A hand winch holds its load by squeezing a stack of discs on the crank shaft. Your part is the fixed end of that stack: it turns with the shaft and takes the clamping force.

The shaft there is 19.94 mm in diameter, with two flats 16.2 mm apart. Datum is the shoulder where the flats begin. They run 3.7 mm outward from it, and the shaft then drops to 16 mm. The next piece outward is a friction lining, 50 mm outside and 16.3 mm inside, which must bear on your part and not on the end of the shaft's flatted seat. On the inner side a bronze bush flange, 32 mm across, ends 0.3 mm short of the datum and runs against your part. A cover wall stands 32.5 mm from the axis.

Clamping force is 4.6 kN and torque 25 N m. It runs dry, outdoors. 20,000 a year.

What settles the material is the small area that drives it. The flats touch over 3.7 mm, and 25 N m presses their ends with about 300 MPa. The clamping force reaches the shaft through two slivers of shoulder, 28 mm² together: 4,600 / 28 = 165 MPa. Soft steel would be hammered loose, so it is C45, hardened to about 45 HRC.

The disc is 50 mm across, to back the whole lining. At 4 mm thick it stands 0.3 mm proud of the seat, so the lining touches only the disc. The hole is 20.15 mm with flats 16.35 mm apart, which slides on by hand.

Both faces work, one against the lining and one against the bush, so it stays a plain flat plate. Blanking outline and hole in one stroke keeps them concentric. It is zinc plated against rust and baked afterwards, because hardened steel can turn brittle in plating.

The part in FreeCAD (millimetres):

```python
"""Backing disc."""

import FreeCAD as App
import Part
from FreeCAD import Vector

SLIP = 0.15
LARGE_BORE = 20
DISC_D = 50
DISC_T = 4
DISC_FLATS = 16.2


def flatted(diameter, across, height):
    flats = Part.makeBox(
        4 * diameter / 2, across, height, Vector(-diameter, -across / 2, 0)
    )
    # Turn the cylinder's seam into a flat, so each arc stays one face
    round_bar = Part.makeCylinder(diameter / 2, height).rotated(
        Vector(0, 0, 0), Vector(0, 0, 1), 90
    )
    return round_bar.common(flats)


disc_hole = flatted(LARGE_BORE + SLIP, DISC_FLATS + SLIP, DISC_T)

result = Part.makeCylinder(DISC_D / 2, DISC_T).cut(disc_hole)
Part.show(result)
```
